- Front half of a delivery robot's upper skin, with the doorway to its cargo bay. No screws may show.
- Datum: the robot's centre line at floor level; the front is −y.
- It meets the rear half at y = 0 and continues its outside: radius 239 mm at height 312, 215 mm at 962. The edges of both halves are rounded with 10 mm at the foot and 18 mm at the top, and leave round openings of radius 230 mm below and 200 mm above. A liner and the robot's top fit into these with 0.6 mm of play. The rear half has a tongue along each seam, 3 mm long, 1.9 to 3.4 mm under the skin, from height 331 to 935.
- Doorway: 330 mm wide, from height 525 to the open top.
- A door turns behind the skin between heights 500 and 921; its face lies 8.5 mm under the outside.
- Tabs on the frame, by x, y of the front face, and height: (±115, −185, 340), (±192, −95, 362), (±180, −82, 942). The last two pairs can be reached from behind. The first pair has 8.8 mm holes, the others 5.2 mm; the tabs are 3 mm thick, the top pair 2 mm.
- A trim strip, 240 mm wide, up to 15 mm high and 2.5 mm thick, sits on the doorway's lower edge. It has a 5.8 mm peg at height 532.5.
- Guests lean on it. 1,500 a year.

I mould this skin in white ABS with a 3.5 mm wall, opening the tool toward the front. The wall leaves 5 mm of air to the turning door, so all ribs and bosses have to lie below or above it.

To keep screws out of sight, everything fastens from behind. Two pegs rest on the lowest tabs and locate the shell. Four bosses with heat-set M4 inserts meet the other tabs: two low beside the seams, and two at the top. The top pair matters, because the open doorway leaves two tall, free ears that guests will hold.

The doorway's lower corners have a radius of 45 mm, and the ears are rounded with 30 mm. But the doorway cuts the round skin aslant: left plain, the ears' outer edges beside it would be sharp, at 41 to 45°, just where guests hold them and reach in. So the doorway's outer edge is rounded with 1 mm all along. Behind this round its sides still run about 3 mm deep, and would drag if they lay straight along the tool's opening. So the doorway widens toward the front by 1° all round, and has its 330 mm where it meets the skin. A 7 mm rib at height 430 stiffens the closed part below the door. Along the seams a rebate takes the rear half's tongue and keeps the front skin from sinking behind the rear one. It is open to the inside, so it doesn't hold an ear that is pulled outward; that is left to the screws and the skin's own stiffness.

A ledge behind the doorway's lower edge backs the trim strip, 2.5 mm under the skin, so the strip lies flush. It still leaves 2.5 mm to the door. A 6 mm hole takes its peg.

The part in CadQuery (millimetres):

```python
"""Front body shell."""

import math
import cadquery as cq

WALL = 3.5  # the skin, and the ledge behind the sill
THIN_WALL = 3  # the ledge reaches so far below DOORWAY_Z
DRAFT = 1
SHUT_OFF = 4  # at the seams, the edges of the round openings at foot and rim lean so many degrees off the pull, so that the mould's halves shut on a taper
BODY_R0, BODY_R1, BODY_FOOT_R, BODY_RIM_R = 239, 215, 230, 200
BODY_Z0, BODY_Z1 = 312, 962
BODY_LAP = (330, 936)
DOORWAY_W, DOORWAY_Z, DOORWAY_CORNER, EAR_CORNER = 330, 525, 45, 30
DOORWAY_EDGE = 1  # rounds the outer edge, which guests hold
SILL_W, SILL_H, SILL_END_H, SILL_T, SILL_PEG_D = DOORWAY_W - 2 * DOORWAY_CORNER, 15, 8, 2.5, 6
SILL_PEG_Z = DOORWAY_Z + 7.5
BODY_RIB_Z = 430
BODY_FOOT_CORNER, BODY_RIM_CORNER = 10, 18


def pairs(*spots):
    """Each spot and its mirror image across the middle plane."""
    return [(side * x, *rest) for x, *rest in spots for side in (1, -1)]


def polar(r, bearing):
    return r * math.sin(math.radians(bearing)), -r * math.cos(math.radians(bearing))


INSERTS = {4: (5.6, 8.1, 10.5), 5: (6.4, 9.5, 12.6)}  # heat-set inserts: hole, length and boss
BODY_TAB_Y = 185
HEAD_FRONT_Y = 82
BODY_X = 115
EAR_X = 180
BODY_SIDE = (192, -95)
BODY_LOW_Z = 340
BODY_SIDE_Z = 362
BODY_HIGH_Z = 942
PEG_D = 8
BODY_PEGS = pairs((BODY_X, -BODY_TAB_Y, BODY_LOW_Z))
FRONT_BODY_FIX = pairs((*BODY_SIDE, BODY_SIDE_Z), (EAR_X, -HEAD_FRONT_Y, BODY_HIGH_Z))
SLOPE = math.tan(math.radians(DRAFT))


def body_r(z):
    return BODY_R0 + (BODY_R1 - BODY_R0) * (z - BODY_Z0) / (BODY_Z1 - BODY_Z0)


def revolved(*points):
    """A solid about z from an outline of (radius, height)."""
    return cq.Workplane("XZ").polyline(points).close().revolve(360, (0, 0), (0, 1))


def form(inset=0):
    """The solid of the body's outline, or of the same outline set in by a wall."""
    z0, z1 = BODY_Z0 + inset, BODY_Z1 - inset
    side = inset * math.hypot(1, (BODY_R0 - BODY_R1) / (BODY_Z1 - BODY_Z0))
    return (
        revolved((0, z0), (body_r(z0) - side, z0), (body_r(z1) - side, z1), (0, z1))
        .faces("<Z").edges().fillet(BODY_FOOT_CORNER - inset)
        .faces(">Z").edges().fillet(BODY_RIM_CORNER - inset)
    )


def block(x, y, z):
    """A box between three pairs of limits."""
    return cq.Workplane("XY", origin=(min(x), min(y), min(z))).box(*(max(v) - min(v) for v in (x, y, z)), centered=False)


def junction(part, *solids):
    """The edges of the part at hand along which the skins of these solids meet."""
    skins = [solid.shells().val() for solid in solids]

    def on_skins(edge):
        middle = cq.Vertex.makeVertex(*edge.positionAt(0.5).toTuple())
        return all(skin.distance(middle) < 0.01 for skin in skins)

    return part.edges().filter(on_skins)


ACROSS = (-300, 300)


def rebates(z0, z1):
    """The strips along both side seams, between two depths under the skin."""
    outer, inner, depth = 1.7, WALL + 1, 3.3
    return (
        cq.Workplane("XZ")
        .polyline([(body_r(z0) - inner, z0), (body_r(z0) - outer, z0), (body_r(z1) - outer, z1), (body_r(z1) - inner, z1)])
        .close()
        .extrude(depth)
        .mirror("YZ", union=True)
    )


def hoop_rib(z):
    """Stiffens a half shell, and ends short of the seams."""
    root = body_r(z) - WALL
    rib = revolved((root - 7, z - 0.7), (root + 1, z - 1.05), (root + 1, z + 1.05), (root - 7, z + 0.7))
    return rib.intersect(block(ACROSS, (-300, -60), (0, 1000)))


def insert_boss(size=4):
    """Hollow boss from a tab forward to the wall, for a heat-set insert; both sides are drafted 1 in 100."""
    bore, length, d = INSERTS[size]
    return (
        revolved((bore / 2, 0), (d / 2, 0), (d / 2 + 0.9, 90), (bore / 2 - 0.9, 90))
        .cut(cq.Workplane("XY").circle(bore / 2).extrude(length + 1))
        .rotate((0, 0, 0), (1, 0, 0), 90)
    )


def locating_peg():
    """Hollow boss that bears on a front tab, with a tapered spigot through the tab."""
    return revolved(
        (2.3, -7), (PEG_D / 2 - 0.6, -7), (PEG_D / 2 - 0.1, -5), (PEG_D / 2, 0), (PEG_D / 2 + 1.3, 0), (PEG_D / 2 + 1.8, 50), (1.7, 50)
    ).rotate((0, 0, 0), (1, 0, 0), 90)


def opening(r, z0, z1):
    """A round opening through both half shells, whose edge runs out straight to each seam."""
    corner_r = r / math.cos(math.radians(SHUT_OFF))
    return (
        cq.Workplane("XY", origin=(0, 0, z0))
        .moveTo(*polar(r, SHUT_OFF - 90))
        .threePointArc(polar(r, 0), polar(r, 90 - SHUT_OFF))
        .lineTo(*polar(corner_r, 90))
        .lineTo(*polar(r, 90 + SHUT_OFF))
        .threePointArc(polar(r, 180), polar(r, 270 - SHUT_OFF))
        .lineTo(*polar(corner_r, 270))
        .close()
        .extrude(z1 - z0)
    )


def body_room():
    return form(WALL).union(opening(BODY_FOOT_R, 200, 330)).union(opening(BODY_RIM_R, 900, 1050))


def doorway():
    """The opening seen from the front: a U whose sides round over into the two ears. It widens toward the front by the draft."""
    outlines = []
    for y in (0, 300):
        # It has its size where it meets the skin: about 145 ahead of the seams at the sides, and 200 at the foot
        side_gain, foot_gain = (y - 145) * SLOPE, (y - 200) * SLOPE
        half, foot, top = DOORWAY_W / 2 + side_gain, DOORWAY_Z - foot_gain, BODY_Z1 + 0.5 - side_gain
        side = [(half, foot), (half, top), (BODY_R0, top), (BODY_R0, top + 20)]
        outline = (
            cq.Sketch()
            .polygon([*side, *[(-x, z) for x, z in reversed(side)], side[0]])
            .vertices("<Y")
            .fillet(DOORWAY_CORNER + foot_gain)
            .reset()
            .vertices(cq.selectors.BoxSelector((-half - 1, top - 1, -1), (half + 1, top + 1, 1)))
            .fillet(EAR_CORNER - side_gain)
            .reset()
        )
        outlines.append(outline.moved(cq.Location((0, 0, y))))
    return cq.Workplane("XZ").placeSketch(*outlines).loft()


def body_band(outer, inner, z0, z1):
    """A ring that follows the body's cone, between two depths under the skin."""
    return revolved((body_r(z0) - inner, z0), (body_r(z0) - outer, z0), (body_r(z1) - outer, z1), (body_r(z1) - inner, z1))


def sill_outline(inset=0, foot=0.3):
    """The sill from the front: straight below, and bowed above, so that it thins toward its ends."""
    half, z = SILL_W / 2 - inset, DOORWAY_Z - inset
    outline = (
        cq.Sketch()
        .segment((-half, z + foot), (half, z + foot))
        .segment((half, z + SILL_END_H))
        .arc((half, z + SILL_END_H), (0, z + SILL_H), (-half, z + SILL_END_H))
        .close()
        .assemble()
        .reset()
        .vertices(">Y")
        .fillet(4)
        .reset()
    )
    return cq.Workplane("XZ", origin=(0, -188, 0)).placeSketch(outline).extrude(50, taper=DRAFT)


body = form().intersect(block(ACROSS, (-300, 0), (300, 1000))).cut(doorway())
body = junction(body, form(), doorway()).fillet(DOORWAY_EDGE)  # while the body is still solid, so that the round runs out over the ears
body = body.cut(body_room()).union(hoop_rib(BODY_RIB_Z)).cut(rebates(*BODY_LAP))

skin = form(WALL / 2)
for spot in FRONT_BODY_FIX:
    body = body.union(insert_boss().translate(spot).intersect(skin))
for spot in BODY_PEGS:
    body = body.union(locating_peg().translate(spot).intersect(skin))

# Ledge behind the sill, with the hole for its peg
ledge = body_band(SILL_T, SILL_T + WALL, DOORWAY_Z - THIN_WALL, DOORWAY_Z + 20).intersect(sill_outline(1.5, -10))
peg_hole = cq.Workplane("XZ", origin=(0, -200, SILL_PEG_Z)).circle(SILL_PEG_D / 2).extrude(40)

result = body.union(ledge).cut(peg_hole)
```
